Two ball bearings carry the upright shaft of a grinder's suction chuck, and something must hold their inner rings apart. The rings are 25 mm in the bore and 33.6 mm outside, and seals start just beyond that. The upper face of the lower ring and the lower face of the upper ring are 32 mm apart. The shaft between them is at most 25.01 mm across.

If someone leans on the chuck with 200 N, the load passes from the upper ring to the lower one through this part. It turns with the shaft, at up to 10 rpm, in a housing that may see some damp. Its end faces decide whether the rings sit square. Sixty a year.

A plain length of 304 tube is enough, faced at both ends in the lathe and tumbled. Only the 32 mm length and the squareness of the faces matter; the diameters just have to stay out of the way.

The bore is 26 mm, which leaves about 0.5 mm all round the shaft, so the sleeve slides on and cannot push a ring out of line. The outside is 30 mm, 1.8 mm inside the edge of the inner rings, so it never rubs on a bearing's seal.

That leaves a 2 mm wall with 176 mm² of section. Leaning on the chuck puts 200 / 176 = 1.1 MPa on it. Stainless costs little in this size and cannot shed rust into the bearings.

The model, in build123d:

```python
"""Chuck spacer."""

from functools import cache
from build123d import *

CHUCK_BEARING = (25, 52, 15, 33.6)  # 6205: bore, outside, width, over the inner ring
CHUCK_SEATS = (0, 47)  # undersides of the two bearings


def spacer_sizes(bearing, seats):
    """Outside, bore and length of the tube between two inner rings."""
    return bearing[0] + 5, bearing[0] + 1, seats[1] - seats[0] - bearing[2]


def sleeve(d, bore, length):
    with BuildPart() as tube:
        with BuildSketch():
            Circle(d / 2)
            Circle(bore / 2, mode=Mode.SUBTRACT)
        extrude(amount=length)
    return tube.part


@cache
def make_chuck_spacer():
    return sleeve(*spacer_sizes(CHUCK_BEARING, CHUCK_SEATS))


result = make_chuck_spacer()
```
